A pulling hydraulic cylinder helps a robot lift its arm. Oil stands only on the rod's side; the other side is open to air. Design the piston.

- Tube: steel, 63 mm bore.
- Seal: a one-piece ring for a 63 mm bore, 53 mm groove, 8 wide.
- Rod: 32 mm, with an end thread M24 × 2. The thread starts 4 mm past the rod's shoulder and ends at 34. The shoulder bears on the piston.
- Room: at the short end of the stroke the cylinder's floor is 52.8 mm from the rod's shoulder.
- Pressure up to 180 bar, which pulls 42 kN through the rod.
- Speed up to 0.25 m/s, stroke about 245 mm, mineral oil, 10 to 40 °C.
- No oil may leak past to the air side.
- One per robot, 120 robots a year.

With no guide rings asked for, the piston itself slides in the steel tube. Cast iron suits that, since its graphite helps when oil is thin on the air side. It is turned to 62.9 mm, leaving 0.1 mm in the bore.

The length is 48 mm, which keeps 4.8 mm clear of the cylinder's floor. The 8 mm seal groove sits in the middle, so a 20 mm land guides the piston on each side of it.

The rod's thread could be a second leak path. I make the M24 × 2 hole blind: 37 mm of thread, with the core hole going to 41. That leaves 7 mm of solid iron, and no seal is needed there. The bottom must be flat, as drawn: the point of a 22 mm twist drill runs 6.6 mm ahead of its full width, and would leave only 0.4 mm. So the drill stops at 34 at full width, and a 22 mm end mill takes the hole to 41. About 28 mm of thread engages. Oil that creeps under the shoulder also presses on the rod's end, with 18 MPa × π × 32² / 4 = 14 kN, so the thread bears 56 kN from the oil. Counting half its cylinder, 56 kN / (π × 24 × 28 / 2) is 53 MPa, still modest for iron.

Nothing in a plain thread keeps the piston from working loose on the rod, and this one carries the whole pull. So I fit it with high-strength threadlocker and tighten it to 260 N m against the shoulder. That clamps the two with about 260 N m / (0.18 × 24 mm) = 60 kN, more than the 56 kN that would part them. Even if both loads added up in full, 116 kN would put 110 MPa on the iron's thread, under half of the 250 MPa at which a common grey iron breaks.

Both threads are degreased first. The threadlocker goes on the hole's thread, because air driven out of a blind hole would blow it off the rod's. Soft jaws hold the piston by the land at its floor end, clear of the seal, and two nuts locked on the rod's far thread turn the rod. The joint cures for a day before it meets oil. Parting it again takes heat, with the seal off.

Chamfers of 1 mm at both ends ease it into the tube.

CAD program (FreeCAD, mm):

```python
"""Balancer piston. z = 0 is its face toward the cylinder's floor; the rod's shoulder bears on the face at z = 48."""

import FreeCAD as App
import Part
from FreeCAD import Vector

LEAD_IN = 1

BORE = 63
PISTON_T = 48
ROD_THREAD = (24, 2, 34)


def spin(corners):
    """Revolves a section (radius, height) about the z axis."""
    points = [Vector(r, 0, z) for r, z in corners]
    face = Part.Face(Part.makePolygon(points + points[:1]))
    return face.revolve(Vector(0, 0, 0), Vector(0, 0, 1), 360)


def barrel(d, z0, z1, bore):
    return spin([(bore / 2, z0), (d / 2, z0), (d / 2, z1), (bore / 2, z1)])


def tapped_hole_tool(d, pitch, depth, top):
    core = d - pitch
    drill_depth = depth + 2 * pitch
    return spin([
        (0, top + 0.5), (d / 2, top + 0.5), (d / 2, top - depth),
        (core / 2, top - depth), (core / 2, top - drill_depth), (0, top - drill_depth),
    ])


PISTON_R = BORE / 2 - 0.05
PISTON_SEAL = (53, BORE, 8)
PISTON_THREAD = (ROD_THREAD[0], ROD_THREAD[1], ROD_THREAD[2] + 3)  # blind, so that no oil passes along it; fitted with high-strength threadlocker, 260 N m


def make_balancer_piston():
    r = PISTON_R
    part = spin([(0, 0), (r - LEAD_IN, 0), (r, LEAD_IN), (r, PISTON_T - LEAD_IN), (r - LEAD_IN, PISTON_T), (0, PISTON_T)])
    part = part.cut(barrel(BORE, (PISTON_T - PISTON_SEAL[2]) / 2, (PISTON_T + PISTON_SEAL[2]) / 2, PISTON_SEAL[0]))
    return part.cut(tapped_hole_tool(*PISTON_THREAD, PISTON_T))


result = make_balancer_piston()
Part.show(result)
```
